- Grips the foot of a rover's antenna mast inside a box section on the deck. Three a year.
- Datum: the mast's axis at the box's inner floor; x to the side, y rearward.
- Mast: 16 mm tube that stands on the floor and leaves through a 16.25 mm hole in the roof.
- Box: 74 mm wide and 34 mm high inside, open to the rear 20 mm behind the axis. A sensor fills the room beyond 26 mm ahead of it.
- Floor: two 4.5 mm holes at (−15, ±7). M4 screws come up through them and stand 7 mm above the floor.
- Load: a 30 N knock at the antenna, 480 mm up. The roof's hole takes part of it, which leaves about 380 N sideways at the foot.
- The mast must come out with one hex key from the open end.
- Damp, some mud.

The grip has to close on the tube while the block stays fixed to the floor. Both floor screws lie on one side of the mast, so I cut the slit on the other: that side is free to move.

The block is 44 × 26 × 32 mm, milled from 6061-T6. Its height leaves 2 mm under the roof. The length gives 14 mm of metal on each side of the 16 mm bore, room for the floor threads on one side and the clamp screw on the other. Beside the bore the walls are 5 mm.

The slit is 1.5 mm wide. One M4 screw crosses it 15 mm from the axis at mid-height: clearance hole at the rear, thread in front, so its head faces the open end. With its head it reaches 17 mm behind the axis and stays inside the box.

The floor threads are blind, 11 mm deep for the 7 mm of screw. A small chamfer at the top of the bore leads the tube in.

The part in build123d (millimetres):

```python
"""Mast clamp."""

from build123d import *

CLEAR = {2.5: 2.9, 3: 3.4, 4: 4.5, 5: 5.5}  # clearance holes
MAST_D = 16
CLAMP, CLAMP_SLIT, CLAMP_SCREW_X, CLAMP_FIXINGS = (44, 26, 32), 1.5, 15, [(-15, -7), (-15, 7)]
CUT = Mode.SUBTRACT


def outline(plane, points, radius=0):
    with BuildSketch(plane) as sketch:
        area = sum(a[0] * b[1] - b[0] * a[1] for a, b in zip(points, points[1:] + points[:1]))
        Polygon(*(points if area > 0 else points[::-1]), align=None)
        if radius:
            fillet(sketch.vertices(), radius)
    return sketch.sketch


def rounded(plane, size, radius, at=(0, 0)):
    with BuildSketch(plane) as sketch:
        with Locations(at):
            RectangleRounded(size[0], size[1], radius)
    return sketch.sketch


def turn(points, mode=Mode.ADD):
    """Revolves (diameter, z) points about z."""
    revolve(outline(Plane.XZ, [(d / 2, z) for d, z in points]), Axis.Z, mode=mode)


def rounds(plane, points, d, start, end, mode=Mode.ADD):
    with BuildSketch(plane.offset(start)) as sketch:
        with Locations(*points):
            Circle(d / 2)
    extrude(sketch.sketch, end - start, mode=mode)


def drill(plane, points, d, start, end):
    rounds(plane, points, d, start, end, CUT)


def tap(plane, point, d, depth, pitch):
    """A blind thread into the plane's -z, with the tap drill's hole and point beyond it."""
    core, floor = d - pitch, -depth - 3 * pitch
    shape = [(0, 1), (d / 2, 1), (d / 2, -depth), (core / 2, -depth), (core / 2, floor), (0, floor - 0.3 * core)]
    local = Plane(plane.from_local_coords(point), plane.x_dir, plane.z_dir)
    revolve(outline(Plane(local.origin, local.x_dir, -local.y_dir), shape), Axis(local.origin, local.z_dir), mode=CUT)


def block(x0, x1, y0, y1, z0, z1, mode=Mode.ADD):
    with Locations(((x0 + x1) / 2, (y0 + y1) / 2, (z0 + z1) / 2)):
        Box(abs(x1 - x0), abs(y1 - y0), abs(z1 - z0), mode=mode)


w, d, h = CLAMP
with BuildPart() as clamp:
    extrude(rounded(Plane.XY, CLAMP, 3), h)
    turn([(0, 0), (MAST_D, 0), (MAST_D, h - 0.5), (MAST_D + 1, h), (0, h)], CUT)
    block(0, w, -CLAMP_SLIT / 2, CLAMP_SLIT / 2, 0, h, CUT)
    drill(Plane.ZX, [(h / 2, CLAMP_SCREW_X)], CLEAR[4], 0, d)
    drill(Plane.ZX, [(h / 2, CLAMP_SCREW_X)], 4, -d, 0)
    for spot in CLAMP_FIXINGS:
        tap(Plane(spot, z_dir=(0, 0, -1)), (0, 0), 4, 11, 0.7)

result = clamp.part
```
